Between a pod's bay and the machinery behind it there should be a wall, wherever nothing has to pass. y is measured from the vehicle's middle, z from its underside.

It screws to two side frames, y ±206 to ±216, with M4 threads at y ±211, z 60, 230 and 400. An end cover seats on the frames' outer faces, at y ±216, and reaches over the wall's side edges. The floor's top is at z 8. An upper wall begins at z 445, and at z 451 beside the frames. Leave at least 25 mm open below it for air.

Two things come through. A plate 164 wide, centred on y 35, slides out at z 9 to 26. A guard arm, 6 thick and 12 high, swings up from lying to standing about an axis 19 mm behind the bay's face, at y −185, z 35. From 258 to 337 mm out it carries a pad that reaches y −161.

No load but wiping and knocks. 300 a year.

With no load, a flat 2 mm sheet of 5052 does if both frames hold it, laser-cut and powder-coated, with its edges broken because people wipe round them.

The wall is 431 mm wide, 0.5 mm in from the frames' outer faces at each side. At the full 432 mm the end cover couldn't seat on the frames: powder adds about 0.1 mm to each edge, and the sheet can shift 0.25 mm in its 4.5 mm screw holes. That leaves 0.15 mm for the cutting. The wall ends at z 416, which leaves 29 mm for air. Only two narrow ears go on up to z 450.5, to cover the frames' faces beside the gap.

For the sliding plate there is a window 208 mm wide and up to z 52, open at the bottom: 22 mm to spare on each side.

The arm needs a slot in two widths. Up to z 280 only the arm itself crosses the wall, and 24 mm is enough. The pad crosses almost upright, at about z 292 to 372, so from z 280 the slot widens to y −141. It ends at z 390: the pad has 18 mm to spare, and a bridge 26 mm high ties the sheet to the second frame. If the slot ran out through the top edge, most of the sheet would hang from the frame at +y; only the 14 mm under the slot would tie it to the other. Taken as a cantilever 347 mm long, 364 mm high and 2 mm thick, it would give about 8 mm when a wipe presses its free edge with 10 N. The bridge alone, a cantilever 65 mm long from the second frame, gives under 1 mm at its end to the same 10 N.

The model is in CadQuery.

```python
"""Rear wall."""

import cadquery as cq

SIDE = 218
FLOOR_T = 8
SHEET = 2
FRAME_T = 10
FRAME_Y = SIDE - SHEET - FRAME_T / 2
INSIDE = SIDE - SHEET - FRAME_T  # half the room between the side frames
WALL_TOP = 416
WALL_PLAY = 0.5  # to each side, inside the end cover, which seats on the side frames: for powder, play in the screw holes and cutting
SHELF_Z = 445
CATCH_Y, CATCH_WINDOW = 35, (208, 52)
GUARD_Y = {"rear": -185, "front": -197}  # this wall uses the rear value, the middle of its guard arm's thickness
CLEAR = {3: 3.4, 4: 4.5, 5: 5.5, 6: 6.6, 8: 9}


def lower_wall(catch_y):
    edge, ear, top = SIDE - SHEET - WALL_PLAY, INSIDE - 0.5, SHELF_Z + 5.5
    window = (
        cq.Workplane("XY")
        .box(2 * SHEET, *CATCH_WINDOW)
        .edges("|X")
        .fillet(2)
        .translate((0, catch_y, CATCH_WINDOW[1] / 2))
    )
    return (
        cq.Workplane("YZ")
        .polyline([
            (-edge, FLOOR_T), (edge, FLOOR_T), (edge, top), (ear, top),
            (ear, WALL_TOP), (-ear, WALL_TOP), (-ear, top), (-edge, top),
        ])
        .close()
        .pushPoints([(y, z) for y in (-FRAME_Y, FRAME_Y) for z in (60, 230, 400)])
        .circle(CLEAR[4] / 2)
        .extrude(SHEET)
        .cut(window)
    )


def make_rear_wall():
    y = GUARD_Y["rear"]
    # way of the guard arm and its pad; the bridge over it ties the sheet to the second frame
    guard_way = (
        cq.Workplane("YZ")
        .polyline([
            (y - 10, 22), (y + 14, 22), (y + 14, 280),
            (y + 44, 280), (y + 44, 390), (y - 10, 390),
        ])
        .close()
        .extrude(SHEET, both=True)
    )
    return lower_wall(CATCH_Y).cut(guard_way)


result = make_rear_wall()
```
